Two of these sit on the ends of one shaft and raise or lower a robot's wheel frame through links. Datum: the shaft's axis.

- Shaft 18 mm, with a key 6 mm wide that stands 2.5 mm out of it
- Link pin: a ground 10 mm dowel, fixed in the crank, 17 mm from the axis
- The link pushes with up to 1,520 N, about 5 mm outside the crank's outer face
- A stalled gear motor can put 50 N m into one crank
- Swing ±90 degrees; both cranks must have the same throw, or the frame tilts
- Room along the shaft: 12.4 mm between a bush's flange and the link's bush
- The crank must not creep along the shaft
- Dry hall; 800 a year

The key decides the thickness. At 50 N m it pushes with 50,000 / 9 = 5,560 N. In a 12 mm plate it bears on 12 x 2.5 = 30 mm², which makes 185 MPa. S355 takes that, and 12 mm just fits the room.

The outline is laser-cut: a 36 mm boss and a 22 mm eye, joined by tangents. Both holes are reamed in one jig, so that all cranks have the same throw. The pin's hole is 9.97 mm for a press fit.

Only 3 mm of metal lies between the shaft's bore and the pin's hole. A keyway on that side would cut nearly through it, so it is broached on the far side. There an M4 set screw presses on the key and stops the crank from creeping.

The part in CadQuery (millimetres):

```python
"""Crank."""

import math
import cadquery as cq

KEY = {11: (4, 2.5, 1.8), 12: (4, 2.5, 1.8), 14: (5, 3, 2.3), 15: (5, 3, 2.3), 18: (6, 3.5, 2.8)}  # DIN 6885 by shaft: width, depth in shaft, in hub
KEY_PLAY = 0.05  # keyways in hubs are D10
SHIFT_D = 18
CRANK_R = 17
CRANK_T = 12
CRANK_BOSS = 18
CRANK_EYE = 11
PIN_D = 10
PIN_SEAT = PIN_D - 0.03  # press fit of the crank pin


def keyway_in_hub(shaft, length, start=0):
    width, _, depth = KEY[shaft]
    return cq.Workplane(origin=(0, 0, start)).box(shaft / 2 + depth, width + KEY_PLAY, length, centered=(False, True, False))


lean = math.asin((CRANK_BOSS - CRANK_EYE) / CRANK_R)
touch = lambda x, r, s: (x - r * math.sin(lean), s * r * math.cos(lean))
crank = (
    cq.Workplane("XY")
    .moveTo(*touch(0, CRANK_BOSS, 1))
    .lineTo(*touch(-CRANK_R, CRANK_EYE, 1))
    .threePointArc((-CRANK_R - CRANK_EYE, 0), touch(-CRANK_R, CRANK_EYE, -1))
    .lineTo(*touch(0, CRANK_BOSS, -1))
    .threePointArc((CRANK_BOSS, 0), touch(0, CRANK_BOSS, 1))
    .close()
    .extrude(CRANK_T)
    .cut(cq.Workplane("XY").circle(SHIFT_D / 2).extrude(CRANK_T))
    .cut(cq.Workplane("XY").center(-CRANK_R, 0).circle(PIN_SEAT / 2).extrude(CRANK_T))
    .cut(keyway_in_hub(SHIFT_D, CRANK_T))
    .cut(cq.Workplane("YZ", origin=(0, 0, CRANK_T / 2)).circle(4 / 2).extrude(CRANK_BOSS + 1))
)

result = crank
```
